- Keeps a pair of ball bearings down in the block from which a vertical lift screw hangs.
- Datum: the screw's axis and the block's top face.
- The bearings' outer rings are 52 in diameter and end level with that face.
- A locknut, 38 in diameter and 12 high, turns with the screw above the face.
- The block has four M5 threads, 10 deep, on a 66 circle at 45° to its sides. Its nearest edge is 35 from the axis.
- A belt pulley turns 15 above the face.
- In normal work the load hangs downward, away from this part. If the lift is driven onto its lower stop at peak force, the screw pushes up with 12 kN.
- 25 a year.

The fault case sizes it. 12 kN pushes up on the outer ring, and the screws stand about 9 mm further out. Cut the cap in half midway between the screws: on each half the ring pushes with 6 kN, 15.4 mm from the cut, and two screws hold at 23.3 mm. That is some 47 400 Nmm on two strips, each 10.5 mm wide between hole and edge, and in 4.76 mm plate 6 × 47 400 / (21 × 4.76²) = 600 MPa, against S235's yield of 235. The corners press on the block and relieve this by an amount that I don't count on. Such a crash may bend a plate so thin, so the cap is 8 mm thick, which brings the stress to 6 × 47 400 / (21 × 8²) = 210 MPa. Each M5 takes 3 kN.

A 45 mm hole laps the outer rings by 3.5 mm and leaves the same gap round the turning locknut. The outline is a 66 mm square with 8 mm corners. It reaches 33 mm from the axis, inside the block's edge, and puts material round the screws at the corners.

Plate and M5 heads together are 13 mm high, which leaves 2 mm below the pulley, and M5 × 16 screws get 8 mm of the block's 10 mm of thread.

It is a flat plate with five holes, so it is laser-cut, tumbled and blackened.

CAD program (CadQuery, mm):

```python
"""Bearing cap."""

import cadquery as cq

T8 = 8  # thinner plate may bend when the lift is driven onto its lower stop
CLEAR = {3: 3.4, 4: 4.5, 5: 5.5, 6: 6.6, 8: 9, 10: 11, 12: 13.5}  # ISO 273 medium
BEARING_SHOULDER = 45
CAP_SCREWS = (66 / 2, 45, 360, 4)  # radius, start angle, sweep, count

result = (
    cq.Workplane("XY")
    .box(66, 66, T8, centered=(True, True, False))
    .edges("|Z")
    .fillet(8)
    .faces(">Z")
    .workplane(origin=(0, 0, T8))
    .hole(BEARING_SHOULDER)
    .polarArray(*CAP_SCREWS)
    .hole(CLEAR[5])
)
```
